- End member of the frame under a small carrier's load platform. It also holds an emergency stop button, where a bystander can hit it.
- Datum: the middle of its length.
- Two 40 mm square frame tubes meet its inner side, and two 40 mm square posts stand under it, all centred 189 mm each side.
- The platform bears on its top at 122 mm each side, with up to 1,000 N at each point.
- The button faces outward in the middle. It needs a 22.3 mm hole, reaches 34 mm behind the panel's face and is held from behind by a ring nut 28 mm across.
- The button's 5 mm lead must run hidden, on into the side tubes and down the posts.
- Plastic plugs, pressed 12 mm in, close its ends.
- Rain and knocks. 600 a year.

The lead has to run hidden, so the member must be hollow. I use the section of its neighbours, 40 x 40 x 2 mm S235 tube. It is sawn to 418 mm, flush with the outer faces of the posts, then drilled and welded.

The button sits in the outer wall. Its 34 mm depth fits in the 38 mm between the outer face and the far wall. A 30 mm hole opposite lets the 28 mm ring nut in. Left open, that hole would let rain reach the button's contacts, so a rubber blanking plug for a 30 mm hole in a 2 mm wall is pressed in once the nut is tight. The button leaves 38 - 34 = 4 mm behind it; the plug's inner lip takes 3 mm of that and stays 1 mm clear. The lip is 34 mm across, as the tube is only 36 mm wide inside. Near each end, 20 mm holes in the inner wall and the underside open into the side tubes and the posts for the lead.

The platform loads act 67 mm from the posts: 1,000 N x 67 mm = 67 N m. Both middle holes lie on the neutral axis and take only 9 % off the stiffness. The stress there is 67,000 / 3,150 = 21 MPa.

CAD program (CadQuery, mm):

```python
"""Cross tube. Carries a stop button; the holes near its ends open into the side tubes and the posts.

Z runs along the tube from one end, so the middle of its length is at z = 209; X faces outward and Y up.
"""

import cadquery as cq

SIDES = (-1, 1)
UP = (0, 0, 1)
AHEAD = (1, 0, 0)
BACK = (-1, 0, 0)
HALF_W = 210
POST = 40
TUBE_WALL = 2
TIP_PLAY = 1
POST_Y = HALF_W - POST / 2 - TIP_PLAY
STOP_HOLE = 22.3
STOP_ACCESS = 30  # lets the ring nut in; a rubber blanking plug then closes it
TUBE_WAY = 20


def out(side):
    return (0, side, 0)


def square_tube(size, length):
    bore = size - 2 * TUBE_WALL
    inside = cq.Workplane("XY").rect(bore, bore).extrude(length).edges("|Z").fillet(TUBE_WALL)
    return cq.Workplane("XY").rect(size, size).extrude(length).edges("|Z").fillet(2 * TUBE_WALL).cut(inside)


CROSS_TUBE_L = 2 * POST_Y + POST
CROSS_HOLES = [(CROSS_TUBE_L / 2, AHEAD, STOP_HOLE), (CROSS_TUBE_L / 2, BACK, STOP_ACCESS)] + [(CROSS_TUBE_L / 2 + s * POST_Y, way, TUBE_WAY) for s in SIDES for way in (BACK, out(-1))]

tube = square_tube(POST, CROSS_TUBE_L)
for z, way, d in CROSS_HOLES:
    plane = cq.Plane(origin=(0, 0, z), xDir=UP, normal=way)
    tube = tube.cut(cq.Workplane(plane).circle(d / 2).extrude(POST))

result = tube
```
